Each end of an indexer's input shaft runs in one of these carriers. By turning it, a fitter must move the shaft up to 0.5 mm toward the output turret or away from it, without moving the bearing endways. Both ends have to be set alike.

Depths run inward from the carrier's outer face. The housing has a thread of 83.4 mm inside diameter, a ledge at 13 mm, and a 77 mm H7 bore beyond. A clamp ring with a 68.4 mm bore fills the first 8 mm and presses inward with 7.5 kN. On the shaft's axis lie a 20 x 35 x 7 lip seal, flush outside; a 42 x 52 x 1 shim; and a 52 x 13 bearing cup with its back at 14 mm. A 45 mm nut turns from 32 mm on.

The bearing may press with 4,000 N sideways. Oil is inside. Quantity: 800 a year.

A plain sleeve with its bore 0.5 mm off centre does the job: a quarter turn either way from the middle moves the shaft 0.5 mm, and with no thread the bearing stays put endways. The full quarter turn also shifts the shaft 0.5 mm along the turret's axis, so the turret's height must then be shimmed to follow; a move of 0.1 mm shifts it only 0.01 mm. I turn the outside from C45 bar, bore the inside off centre and blacken it.

The 83 mm flange passes the housing's thread and is 5 mm thick, between ring and ledge. The 76.98 mm pilot locates the sleeve and carries an O-ring groove. The thinnest wall beside the cup is 12 mm, or 10.4 mm under the groove, so the offset costs no useful stiffness.

Seal, shim and cup seats share the offset axis. Between them a 4 mm web, bored 29 mm, stops the seal.

Side load on the throw turns the sleeve with only 4,000 x 0.0005 = 2 N m, which the clamped flange resists by friction. Two spanner holes in the nose turn and hold it, and a dot shows which way it is set.

CAD program (CadQuery, mm):

```python
"""Eccentric carrier."""

import cadquery as cq

ECCENTRIC = 0.5  # throw, which moves the shaft toward the turret or away from it
SNUG = 0.02
EDGE, LEAD_IN = 0.5, 1
GROOVE_W = 2.8
GROOVE_DEPTH = 1.55
INPUT_BEARING = (20, 52, 16.25, 15, 13)  # 30304
INPUT_SHIM = (42, 52, 1)  # behind each cup, for 0.02 of bearing preload
INPUT_SEAL = (20, 35, 7)
CARRIER_NOSE = 68
CARRIER_SPANNER = (5, 53, 0)
MARK_D, MARK_DEPTH, MARK_R, MARK_ANGLE = 2.5, 1, 31, 145
RING_L, SPANNER_DEPTH = 8, 4
CARRIER_FLANGE, CARRIER_SHOULDER = 83, 13
CARRIER_PILOT, CARRIER_L, CARRIER_GROOVE = 77, 29, 20  # diameter, the sleeve's length, and depth to the middle of the groove
CARRIER_WEB, CUP_FLOOR = 11, 13
CARRIER_OUTSIDE = [(CARRIER_NOSE, 0, RING_L, EDGE),
                   (CARRIER_FLANGE, RING_L, CARRIER_SHOULDER, 0),
                   (CARRIER_PILOT - SNUG, CARRIER_SHOULDER, CARRIER_L, LEAD_IN)]
CARRIER_INSIDE = [(INPUT_SEAL[1], 0, INPUT_SEAL[2], EDGE),
                  (INPUT_SEAL[1] - 6, INPUT_SEAL[2], CARRIER_WEB, EDGE),
                  (INPUT_SHIM[0], CARRIER_WEB, CUP_FLOOR, 0),
                  (INPUT_BEARING[1], CUP_FLOOR, CARRIER_L, LEAD_IN)]


def outline(rows, bore=False):
    """The (radius, z) points along a stepped shaft or bore, with its exposed corners chamfered."""
    way, points = -1 if bore else 1, []
    for i, (d, start, end, edge) in enumerate(rows):
        before, after = (edge and not (0 <= k < len(rows) and way * rows[k][0] > way * d) for k in (i - 1, i + 1))
        points += [(d / 2 - way * edge, start), (d / 2, start + edge)] if before else [(d / 2, start)]
        points += [(d / 2, end - edge), (d / 2 - way * edge, end)] if after else [(d / 2, end)]
    return points


def turned(*points, y=0):
    """A half section through (radius, z) points, revolved about the upright axis at y."""
    return cq.Workplane("XZ", origin=(0, y, 0)).polyline(points).close().revolve(360, (0, 0, 0), (0, 1, 0))


def stepped(rows, bore=False, y=0):
    return turned((0, rows[0][1]), *outline(rows, bore), (0, rows[-1][2]), y=y)


def groove(d, middle, width=GROOVE_W, depth=GROOVE_DEPTH):
    """The ring to cut for a groove in diameter d; an O-ring's unless sized."""
    low, high = middle - width / 2, middle + width / 2
    return turned((d / 2 - depth, low), (d / 2, low), (d / 2, high), (d / 2 - depth, high))


def spanner_holes(d, circle, angle):
    """Two holes for a pin spanner, in the face z = 0."""
    return cq.Workplane("XY").polarArray(circle / 2, angle, 360, 2).circle(d / 2).extrude(SPANNER_DEPTH)


# The spanner holes lie square to the throw and a dot marks its side, so that both carriers can be set alike
mark = cq.Workplane("XY").polarArray(MARK_R, MARK_ANGLE, 360, 1).circle(MARK_D / 2).extrude(MARK_DEPTH)
carrier = (
    stepped(CARRIER_OUTSIDE)
    .cut(groove(CARRIER_PILOT, CARRIER_GROOVE))
    .cut(stepped(CARRIER_INSIDE, bore=True, y=ECCENTRIC))
    .cut(spanner_holes(*CARRIER_SPANNER))
    .cut(mark)
)

result = carrier
```
